We need the arm that joins a limit switch's roller to its shaft. Machine dogs push the roller sideways with up to 13.34 N, so the joint to the shaft sees 0.51 Nm, and it mustn't slip. The installer sets the arm at any angle on the shaft with a hand tool, and can take it off again.

Datum: the shaft's axis, z = 0 at 6.8 mm above the shaft's shoulder. The shaft's end is a hardened straight knurl, 7.27 mm over its crests, from z = -6.8 to 5.3. A pointer plate covers the shoulder up to z = -6.3. The roller, 17.5 x 7 mm, turns on a pin 38 mm from the shaft; the pin's shoulder sits at z = 4.5 and its tail below that is 4 mm thick. Coolant, -5 to +70 C. 200,000 a year.

Any angle and a hand tool suggest a split clamp. The arm is an aluminium die casting, reamed 7.3 for the knurl, then slit 0.4 wide from its free end, through the bore and on to 18.5 mm from the axis, so the jaws are long enough to flex.

An M5 bolt crosses the slit 8.6 mm from the axis, between shaft and arm, which keeps the hub's free end to a 7.7 radius. At 2 Nm it pulls about 2,000 N. Measured from the slit's end, 9.9/18.5 of that, 1,070 N, reaches the shaft; at a friction of 0.17 it holds about 1.3 Nm, about two and a half times the load. More than 2 Nm would give the jaws a set, which is the price of a cast clamp.

The hub is 10.6 high, to use the knurl. The arm is 4 thick and tapers toward the roller, with a rib on top and a blend below where it leaves the hub. A raised pad brings the pin's shoulder to z = 4.5, over a 4.05 hole.

The model, in build123d:

```python
"""Lever."""

from build123d import *

LEVER_BORE = 7.3
RADIUS = 38
HUB_R = 7.7
HUB_H = 5.3
ARM_LOW, ARM_HIGH, TIP_R, PAD_TOP = -1.4, 2.6, 4.6, 4.5
BOLT_X, SLIT_W, SLIT_END = -8.6, 0.4, -18.5
BOLT_SEAT, SEAT_R, SEAT_DRAFT = 5.2, 4.45, 1  # for a low-head bolt
PIN_TAIL_D = 4
UP = (Align.CENTER, Align.CENTER, Align.MIN)
DOWN = (Align.CENTER, Align.CENTER, Align.MAX)


def symmetric(half, radii):
    """A face from the corners of its +y half, each rounded by its radius."""
    with BuildSketch() as face:
        Polygon(*[(x, -y) for x, y in half], *half[::-1], align=None)
        for (x, y), r in zip(half, radii):
            if r:
                fillet([v for v in face.vertices() if abs(v.X - x) + abs(abs(v.Y) - y) < 1e-4], r)
    return face.sketch


def top_edges(part):
    return part.edges().group_by(Axis.Z)[-1]


def make_lever_casting():
    with BuildPart(mode=Mode.PRIVATE) as arm:
        for plane, height in ((Plane.XY, ARM_HIGH), (Plane.XY.rotated((180, 0, 0)), -ARM_LOW)):
            with BuildSketch(plane):
                add(symmetric([(-RADIUS - TIP_R, TIP_R - 0.4), (-12, 7.1)], [TIP_R - 0.5]))
            extrude(amount=height, taper=4)
        fillet(top_edges(arm) + arm.edges().group_by(Axis.Z)[0], 0.7)
    with BuildPart() as lever:
        with BuildSketch():
            add(symmetric([(-16.8, 3.8), (-13.8, HUB_R), (HUB_R, HUB_R)], [2.5, 3, HUB_R - 0.3]))
        extrude(amount=HUB_H, taper=2.2)
        fillet(top_edges(lever), 1.2)
        mirror(about=Plane.XY)
        add(arm.part)
        for x, width, top in ((-15, 8.4, HUB_H - 0.1), (-32, 2.6, ARM_HIGH + 0.2)):  # rib
            with BuildSketch(Plane.YZ.offset(x)):
                with Locations((0, 1)):
                    Trapezoid(width, top - 1, 75, align=(Align.CENTER, Align.MIN))
        loft()
        for x, width, low in ((-13, 13.6, 0.3 - HUB_H), (-20, 11, ARM_LOW + 0.1)):  # blend under the arm
            with BuildSketch(Plane.YZ.offset(x)):
                with Locations((0, -0.5)):
                    Trapezoid(width, -low - 0.5, 80, rotation=180, align=(Align.CENTER, Align.MIN))
        loft()
        with Locations((-RADIUS, 0, ARM_HIGH)):
            Cone(3.8, 3.6, PAD_TOP - ARM_HIGH, align=UP)
        with BuildSketch(Plane.XZ.offset(-BOLT_SEAT)):  # seat of the bolt's head
            with Locations((BOLT_X, 0)):
                Circle(SEAT_R)
        extrude(amount=-5, taper=-SEAT_DRAFT, mode=Mode.SUBTRACT)
    return lever.part


with BuildPart() as lever:
    add(make_lever_casting())
    Hole(LEVER_BORE / 2)
    with Locations((-RADIUS, 0)):
        Hole((PIN_TAIL_D + 0.05) / 2)
    with Locations(Plane.XZ.offset(HUB_R)), Locations((BOLT_X, 0)):
        CounterSinkHole(5 / 2, 2.8, HUB_R, 90)
    with Locations(Plane.XZ), Locations((BOLT_X, 0)):
        Cylinder(5.3 / 2, HUB_R, align=DOWN, mode=Mode.SUBTRACT)
    with Locations((SLIT_END, 0)):
        Box(30, SLIT_W, 3 * HUB_H, align=(Align.MIN, Align.CENTER, Align.CENTER), mode=Mode.SUBTRACT)

result = lever.part
```
